The bowl of an oud is a half-round shell of lengthwise pieces, and this one closes it along the treble edge of the soundboard. From a datum where the building form crosses the bowl's axis at the tail, the inner face follows the form, square to the axis at first, through radii of 378, 134, 294 and 528 mm turning 14°, 62°, 25° and 36.7°; it runs from a tail cap of 31.8 mm radius to the neck's shoulder, glues to the soundboard in the plane of the axis and to a dark rosewood neighbour in a plane through the axis 4.5° below, and carries end blocks, a seam tape and a 4 mm square lining inside. Two brace ends load it with 25 N each, it may weigh 12 g, the air is at 35 to 65 % humidity, and 300 are needed a year.

The weight limit settles the thickness. The strip has about 7,500 mm² of surface, so 2 mm of walnut weighs 7.5 × 2 × 0.64 = 9.6 g, while 3 mm would weigh 14 g. Walnut also stands out against the dark neighbour.

The piece is flat across its width, so it bends only one way. It is cut from veneer and bent hot on the form. The tightest radius, 134 mm inside, is 67 times the thickness, a strain of about 0.7 %.

After bending, both edges are cut flat: the upper one in the soundboard's plane, the lower one in the plane 4.5° below. Both planes pass through the axis, so the width follows the curve by itself, from about 2.5 mm at the ends to 15.7 mm at the widest point. The ends are cut square to the curve. The 2 mm upper edge is a narrow glue land, and the lining beside it widens it.

CAD program (CadQuery, mm):

```python
"""Treble rib. The origin is where the outer face's curve crosses the bowl's axis, 2 mm outside the datum on the form.
Y runs along the axis to the neck, X to the treble side, and Z up to the soundboard, which lies on the XY plane."""

from itertools import accumulate
from math import cos, radians, sin, tan
import cadquery as cq

OUTLINE = [(380, 14), (136, 62), (296, 25), (530, 38)]
BODY_L = 529
RIB_T, RIB_ANGLE, RIB_START = 2, 9, 32  # the bowl is half round


def knots(arcs):
    """Distances along a curve at which its arcs end."""
    return list(accumulate(radius * radians(turn) for radius, turn in arcs))


def station(arcs, run, left=0):
    """The point at a distance along a curve and to the left of it."""
    x, y, heading = 0, 0, 0
    for k, (radius, turn) in enumerate(arcs):
        step = run if k == len(arcs) - 1 else min(run, radius * radians(turn))
        ahead = heading + step / radius
        x += radius * (sin(ahead) - sin(heading))
        y += radius * (cos(heading) - cos(ahead))
        heading = ahead
        run -= step
    return x - left * sin(heading), y + left * cos(heading)


def band(arcs, start, end, right, left):
    """A strip that follows a curve."""
    runs = [start, *(k for k in knots(arcs)[:-1] if start < k < end), end]
    spans = list(zip(runs, runs[1:]))
    strip = cq.Workplane("XY").moveTo(*station(arcs, start, right))
    for a, b in spans:
        strip = strip.threePointArc(station(arcs, (a + b) / 2, right), station(arcs, b, right))
    strip = strip.lineTo(*station(arcs, end, left))
    for a, b in reversed(spans):
        strip = strip.threePointArc(station(arcs, (a + b) / 2, left), station(arcs, a, left))
    return strip.close()


def run_at(y):
    """Distance along the body's outline to a height above the tail."""
    low, high = 0, knots(OUTLINE)[-1] + 20
    while high - low > 1e-7:
        mid = (low + high) / 2
        low, high = (mid, high) if station(OUTLINE, mid)[1] < y else (low, mid)
    return low


RIB_END = run_at(BODY_L)
below = RIB_ANGLE / 2

# The rib deepens away from the centre line, between the XY plane and a sloping one
WEDGE_W = 250
wedge = (
    cq.Workplane("XZ")
    .polyline([(0, 0), (WEDGE_W, 0), (WEDGE_W, -WEDGE_W * tan(radians(below)))])
    .close()
    .extrude(BODY_L + 20, both=True)
)

result = band(OUTLINE, RIB_START, RIB_END, 0, RIB_T).extrude(20, both=True).intersect(wedge)
```
